- Rear half of the housing round the posts that carry a robot's camera head. It keeps weather off the leads and carries no load.
- Datum: the pan axis at the lower plate's top face; x points to the rear.
- Lower plate ends at x = 64. Upper plate: underside at z = 142, reaching x = 72 and 76 mm to each side. Bolt heads, 10 across and 6 high, hang under it at x = 56, y = 0 and at x = 0, y = ±56.
- Two foam strips under the upper plate, 6 wide and 3 thick, at y = ±69 up to x = 55; they work at 2 mm.
- Posts, 12 mm across, at x = 34, y = ±56. Leads run down the middle.
- The front half meets it at x = 0: 156 wide, with side wings 304 across from z = 61 to 109. It has 2.8 mm screw holes, 15 deep, at y = ±142, z = 83.
- Goes on from the rear with the head in place.
- 100 a year, outdoors.

With the posts already standing, this half can only slide on level. Its floor and roof are therefore notched from the joint inward, clear of both posts, the leads and the bolt heads under the upper plate. The notch ends at x = 64, where the lower plate ends, so the floor is closed where it overhangs.

I print it in PA12 powder and paint it white. A 304 mm hollow shell with wings would otherwise need a large mould for 100 pieces a year. Walls are 3 mm, and the rear face at x = 74 stands 2 mm beyond the upper plate's edge.

The shell is 141.5 mm high, 0.5 under the plate. Two recesses, which thin the roof to 1.5 mm, take the foam strips at their working 2 mm, so the foam presses the shell down and stops rattle. Two 15 mm bosses in the wings carry tapping screws. Deep 8.5 mm counterbores from the rear leave a 5 mm seat, so 16 mm screws reach the front half.

The part in CadQuery (millimetres):

```python
"""Pedestal rear."""

import cadquery as cq

TAPE_SET = 2
PED_X = 74
PED_Y = 78
PED_H = 142
PED_WALL = 3
PED_START = 0.1
WING_Y = 152
WING_Z = (61, 109)
PORT_Z = 83
PED_POSTS, POST_D, PED_SCREW_Y = [(a * 34, b * 56) for a in (1, -1) for b in (1, -1)], 12, 142
PED_PLAY, PED_PAD, PED_PAD_Y = 0.5, (110, 6), 69


def both_sides(half):
    """An outline from its half at positive y."""
    return [*half, *((x, -y) for x, y in reversed(half))]


def pedestal_body(inset):
    y, wing, low, high = PED_Y - inset, WING_Y - inset, WING_Z[0] + inset, WING_Z[1] - inset
    half = [(y, inset), (y, low), (wing, low), (wing, high), (y, high), (y, PED_H - PED_PLAY - inset)]
    solid = (
        cq.Workplane("YZ", origin=(PED_START, 0, 0))
        .polyline([*half, *((-u, z) for u, z in reversed(half))])
        .close()
        .extrude(PED_X - inset - PED_START)
    )
    if not inset:
        solid = solid.edges("|X").fillet(3).faces(">X").edges().fillet(2.5)
    return solid


def pedestal_half(spots):
    """From the pan axis toward +x; its roof and floor are notched round two posts, and two sponge strips press it down."""
    bosses = (
        cq.Workplane("YZ", origin=(PED_START, 0, 0))
        .pushPoints(spots)
        .circle(15 / 2)
        .extrude(PED_X - 1 - PED_START)
    )
    shell = pedestal_body(0).cut(pedestal_body(PED_WALL)).union(bosses)

    x, y = (size + POST_D / 2 + 0.3 for size in PED_POSTS[0])
    for z in (0, PED_H - PED_PLAY - PED_WALL):
        notch = (
            cq.Workplane("XY", origin=(0, 0, z))
            .polyline(both_sides([(-1, y), (x, y), (x, 42), (64, 42)]))
            .close()
            .extrude(PED_WALL)
        )
        shell = shell.cut(notch)

    strips = (
        cq.Workplane("XY", origin=(0, 0, PED_H - TAPE_SET))
        .pushPoints([(0, b * PED_PAD_Y) for b in (1, -1)])
        .box(PED_PAD[0] + 2, PED_PAD[1] + 1, TAPE_SET, centered=(True, True, False))
    )
    return shell.cut(strips)


spots = [(b * PED_SCREW_Y, PORT_Z) for b in (1, -1)]

result = (
    pedestal_half(spots)
    .copyWorkplane(cq.Workplane("YZ", origin=(PED_X, 0, 0)))
    .pushPoints(spots)
    .cboreHole(3.9, 8.5, PED_X - 5)
)
```
